Eighteen pins in each walking robot, 180 a year, join a link to a crank or lever that rocks back and forth under reversing load. The arm is 12 mm thick with a 12 mm hole, chamfered 0.6 mm on the link's side; taking its link-side face as datum, the link's 12 × 16 × 10 needle bearing, which has no inner ring, is centred 7.5 mm out. Up to 3.7 kN acts there, across the pin. The link must come off for service while the pin stays in the arm, with 18.5 mm of room for the pin on the link's side and only 2.7 mm behind the arm.

With no inner ring in the bearing, the needles run on the pin itself, so it needs a hard, ground surface over a tough core. I turn it from 16MnCr5, case-harden it and grind the journal to 11.99 mm.

The other end is 12.03 mm across and is pressed through the arm until an 18 mm collar meets its face. A circlip behind locks it against creeping out under reversing load; the pin ends 2.2 mm behind the arm, inside the 2.7 mm available.

The journal is 12 mm long between collar and outer circlip, which gives the 10 mm bearing 1 mm of float each way. On the six swing cranks, a 0.9 mm washer on each side of the bearing takes up all but 0.1 mm of that. Removing that clip frees the link. Bending is greatest at the arm's face: 3,700 × 7.5 / 170 mm³ = 163 MPa, modest for this steel. Radii of 0.5 mm on both sides of the collar reduce the notch there.

The model, in FreeCAD:

```python
"""Crank pin. Pressed through its arm up to the collar. The hardened journal is the inner raceway of a needle cup."""

import FreeCAD as App
import Part
from FreeCAD import Vector

LEVER_T = 12
NEEDLE = (12, 16, 10)
PIN_SPIGOT, PIN_COLLAR, PIN_ROOT, JOURNAL = NEEDLE[0] + 0.03, (18, 1.5), 0.5, 12  # without washers, a cup floats 1 each way on the journal
CLIP_D = 11.5
CLIP_GROOVE = 1.1
RACEWAY = NEEDLE[0] - 0.01
PIN_GROOVES = (-LEVER_T - CLIP_GROOVE, PIN_COLLAR[1] + JOURNAL)
PIN_ENDS = (-LEVER_T - 2.2, PIN_GROOVES[1] + 2.5)


def cylinder(diameter, z0, z1):
    return Part.makeCylinder(diameter / 2, z1 - z0, Vector(0, 0, z0))


def tube(outer, inner, z0, z1):
    return cylinder(outer, z0, z1).cut(cylinder(inner, z0, z1))


def clip_groove(z):
    return tube(PIN_COLLAR[0], CLIP_D, z, z + CLIP_GROOVE)


def circles(shape, z0, z1):
    """The circular edges of a turned shape between two heights."""
    return [e for e in shape.Edges if isinstance(e.Curve, Part.Circle) and z0 < e.Curve.Center.z < z1]


spigot = cylinder(PIN_SPIGOT, PIN_ENDS[0], 0)
collar = cylinder(PIN_COLLAR[0], 0, PIN_COLLAR[1])
journal = cylinder(RACEWAY, PIN_COLLAR[1], PIN_ENDS[1])
pin = spigot.multiFuse([collar, journal]).removeSplitter()

pin = pin.makeFillet(PIN_ROOT, [e for e in circles(pin, -1, PIN_COLLAR[1] + 1) if e.Curve.Radius < NEEDLE[1] / 2])
pin = pin.makeChamfer(0.4, circles(pin, PIN_ENDS[0] - 0.1, PIN_ENDS[0] + 0.1))
pin = pin.makeChamfer(0.5, circles(pin, PIN_ENDS[1] - 0.1, PIN_ENDS[1] + 0.1))
for z in PIN_GROOVES:
    pin = pin.cut(clip_groove(z))

result = pin
Part.show(result)
```
